Close the rear of a trolley's lower body. Datum: floor, centre plane and rear axle line; "behind" means behind the axle, and the first figure of each place is positive to the right, seen from the front.

M4 nuts carry the cover at (±150, height 169.5), 60 behind, and (±182.8, height 445), 4 behind. The side panels' rear edges stand 63 behind up to height 235, slope to 7 behind at 415, then rise. They leave 414 between them low down and 405 at the top. Arms with inner faces at ±198 pass out below height 182. A thin floor pan, underside at 40, ends 53 behind and needs support. A drip edge above ends at height 456.5, 13 behind; the cover must drop out 4 from under it.

Openings: hand wells 28 × 74 at (±27.4, 89), with 3.5 screws at (0, 65) and (0, 113); a 16 charge socket at (140, 302); air under four hood rows, 118 wide, 16.5 apart, centred at 302. Rain; 20 a year.

The cover follows the side panels' edges, so one 3 mm ABS sheet with three bends, the lowest of them for a lip, does the job. It is laser-cut and bent hot over a form, which needs no mould for 20 a year.

The lip runs forward 30 mm at height 40 and holds up the last 20 mm of the floor pan. The top edge ends at 460, 3.5 mm up inside the drip edge, so a 4 mm drop frees it with 0.5 mm to spare. Beside the arms the sheet is cut back to ±196 up to height 187; that leaves 2 mm at the side and 5 mm above, enough for the drop.

The screw holes are 5 mm for M4, so the plastic can move against the steel. Twelve slots of 30 × 4 mm, three to a row, let air through under the hoods. The charge hole is 16.2 mm.

The part in CadQuery (millimetres):

```python
"""Service cover. Closes the pedestal's rear and carries the charge socket; its lip holds up the belly pan.

x runs to the right, seen from the front, y to the rear and z up from the floor. y = 0 is the castors' line; the rear axle stands at y = 690.
The cheeks are the side panels, the belly pan is the floor pan, and the back panel's foot is the drip edge.
"""

import math
import cadquery as cq

SIDES = (-1, 1)  # left and right, seen from the front


def tan(angle):
    return math.tan(math.radians(angle))


def cos(angle):
    return math.cos(math.radians(angle))


TRACK = 512
PANEL_T = 3
TUBE = 25.4
UPRIGHT_DEEP = 38.1
GAP = 1
CLEAR = {3: 3.4, 3.5: 3.8, 4: 4.5, 5: 5.5, 6: 6.6, 8: 8.4, 10: 10.5}  # clearance holes
PANEL_HOLE = 5  # for M4, with room for the plastic to move against the steel
RIVET_NUT = {4: dict(hole=6, body=5.9, head=9, rim=1, behind=5.7, thread=4.5, neck=4.7), 6: dict(hole=9, body=8.9, head=13, rim=1.5, behind=8.2, thread=6.5, neck=7.2)}  # behind: the wall, once set
STANDOFF = {4: dict(long=30, stud=8, flats=7, deep=8), 6: dict(long=25, stud=12, flats=10, deep=12)}
UPRIGHT_Y = 655  # front face of the uprights
BASKET_BACK = UPRIGHT_Y + UPRIGHT_DEEP
BACK_Y = BASKET_BACK + RIVET_NUT[4]["rim"] + PANEL_T  # outer face of the back panel
SLOT_L = 30
SLOT_H = 8
SLOT_PITCH = 43
SLOT_STEP = 16.5
SWITCH_HOLE = 16.2
BODY_HALF, FLARE = 176, 4.5  # half width over the castors; each side spreads to the rear
TAIL_Y, TAIL_KNEE_Z, TAIL_NECK_Z = 753, 235, 415
SERVICE_LIP, SERVICE_TOP, SERVICE_DROP = 30, 460, 4  # the cover drops out from under the back panel's foot
WELL = (28, 74)
WELL_Z = 89
WELL_R = 6
GUARD_SCREW_STEP = 48
VENT_COLUMNS = 3
VENT_ROWS = 4
CHEEK_DEEP = 28
CHEEK_T = 2.4
PLATE_Z = 150.4
PLATE_T = 6.35
RAIL_IN = CHEEK_T + STANDOFF[4]["long"] + RIVET_NUT[4]["rim"] + TUBE / 2  # from the cheek's face to the rail's middle
RAIL_Z = PLATE_Z + PLATE_T + TUBE / 2
REAR_TUBE_HALF = 198
TOP_BAR_Y = UPRIGHT_Y + UPRIGHT_DEEP / 2
UPRIGHT_X = round(BODY_HALF + TOP_BAR_Y * tan(FLARE) - RAIL_IN / cos(FLARE), 1)
SERVICE_SCREW_Z, SERVICE_SCREW_X = 445, 150
BELLY_Z = 40
BEND_R = 6
DRIVE_X = 203
STEEL_T = 3.04
LANTERN_L = 38
INNER_BRACKET = -STEEL_T - LANTERN_L
GEAR_FACE = INNER_BRACKET - STEEL_T
GEAR_L = 46
MOTOR_L = 72
LEVER_AT = 13.5
CHARGE_AT = (140, 70)  # on the service cover's slope
LEVER_X = DRIVE_X + GEAR_FACE - GEAR_L - MOTOR_L - LEVER_AT


def half_width(y):
    """Half the room between the cheeks at y."""
    return BODY_HALF - (CHEEK_DEEP + GAP) / cos(FLARE) + y * tan(FLARE)


def drilled(y, points, diameter):
    """The room that holes at those (x, z) points take, from y forward through the panel."""
    return cq.Workplane("XZ", origin=(0, y, 0)).pushPoints(points).circle(diameter / 2).extrude(PANEL_T + 0.5)


# the bent sheet's section, with sharp corners: up the outer face, down the inner one
slope = math.degrees(math.atan2(TAIL_Y - BACK_Y, TAIL_NECK_Z - TAIL_KNEE_Z))
mitre = PANEL_T / 2 * tan(slope / 2)
outer_foot = (TAIL_Y, BELLY_Z - PANEL_T)
outer_knee = (TAIL_Y, TAIL_KNEE_Z + mitre)
outer_neck = (BACK_Y, TAIL_NECK_Z + mitre)
inner_neck = (BACK_Y - PANEL_T, TAIL_NECK_Z - mitre)
inner_knee = (TAIL_Y - PANEL_T, TAIL_KNEE_Z - mitre)
inner_foot = (TAIL_Y - PANEL_T, BELLY_Z)

cover = (
    cq.Workplane("YZ")
    .polyline([
        (TAIL_Y - SERVICE_LIP, BELLY_Z - PANEL_T),
        outer_foot,
        outer_knee,
        outer_neck,
        (BACK_Y, SERVICE_TOP),
        (BACK_Y - PANEL_T, SERVICE_TOP),
        inner_neck,
        inner_knee,
        inner_foot,
        (TAIL_Y - SERVICE_LIP, BELLY_Z),
    ])
    .close()
    .extrude(TRACK / 2, both=True)
)
for corner, radius in (
    (outer_foot, BEND_R + PANEL_T),
    (inner_foot, BEND_R),
    (outer_knee, BEND_R + PANEL_T),
    (inner_knee, BEND_R),
    (outer_neck, BEND_R),
    (inner_neck, BEND_R + PANEL_T),
):
    cover = cover.edges("|X").edges(cq.selectors.NearestToPointSelector((0, *corner))).fillet(radius)

# as wide as the room between the cheeks
front, rear = BACK_Y - 50, TAIL_Y + 50
room = (
    cq.Workplane("XY")
    .polyline([(-half_width(front), front), (half_width(front), front), (half_width(rear), rear), (-half_width(rear), rear)])
    .close()
    .extrude(SERVICE_TOP + 10)
)
cover = cover.intersect(room)

# screw holes
cover = (
    cover
    .cut(drilled(BACK_Y, [(side * UPRIGHT_X, SERVICE_SCREW_Z) for side in SIDES], PANEL_HOLE))
    .cut(drilled(TAIL_Y, [(side * SERVICE_SCREW_X, RAIL_Z) for side in SIDES], PANEL_HOLE))
    .cut(drilled(TAIL_Y, [(0, WELL_Z + way * GUARD_SCREW_STEP / 2) for way in SIDES], CLEAR[3.5]))
)

# clear of the anti-tip arms
arms = (
    cq.Workplane("XY", origin=(0, TAIL_Y, RAIL_Z + TUBE / 2 + SERVICE_DROP + GAP))
    .pushPoints([(side * (REAR_TUBE_HALF - 2 * GAP + TUBE), 0) for side in SIDES])
    .rect(2 * TUBE, 3 * SERVICE_LIP)
    .extrude(-TAIL_KNEE_Z)
)
cover = cover.cut(arms)

# the brake levers' wells
wells = (
    cq.Workplane("XZ", origin=(0, TAIL_Y, 0))
    .pushPoints([(side * LEVER_X, WELL_Z) for side in SIDES])
    .rect(*WELL)
    .extrude(PANEL_T)
    .edges("|Y")
    .fillet(WELL_R)
)
cover = cover.cut(wells)

# the slope's outer face, level with the charge socket
SERVICE_FACE = cq.Plane(
    origin=(0, TAIL_Y - PANEL_T / 2, TAIL_KNEE_Z),
    xDir=(-1, 0, 0),
    normal=(0, TAIL_NECK_Z - TAIL_KNEE_Z, TAIL_Y - BACK_Y),
)
louvre_plane = cq.Plane(
    origin=SERVICE_FACE.toWorldCoords((0, CHARGE_AT[1], PANEL_T / 2)),
    xDir=SERVICE_FACE.xDir,
    normal=SERVICE_FACE.zDir,
)
socket = cq.Workplane(louvre_plane).pushPoints([(-CHARGE_AT[0], 0)]).circle(SWITCH_HOLE / 2).extrude(-PANEL_T - 0.5)
# cooling air
louvres = (
    cq.Workplane(louvre_plane)
    .rarray(SLOT_PITCH, SLOT_STEP, VENT_COLUMNS, VENT_ROWS)
    .slot2D(SLOT_L, SLOT_H / 2)
    .extrude(-PANEL_T - 0.5)
)
cover = cover.cut(socket).cut(louvres)

result = cover
```
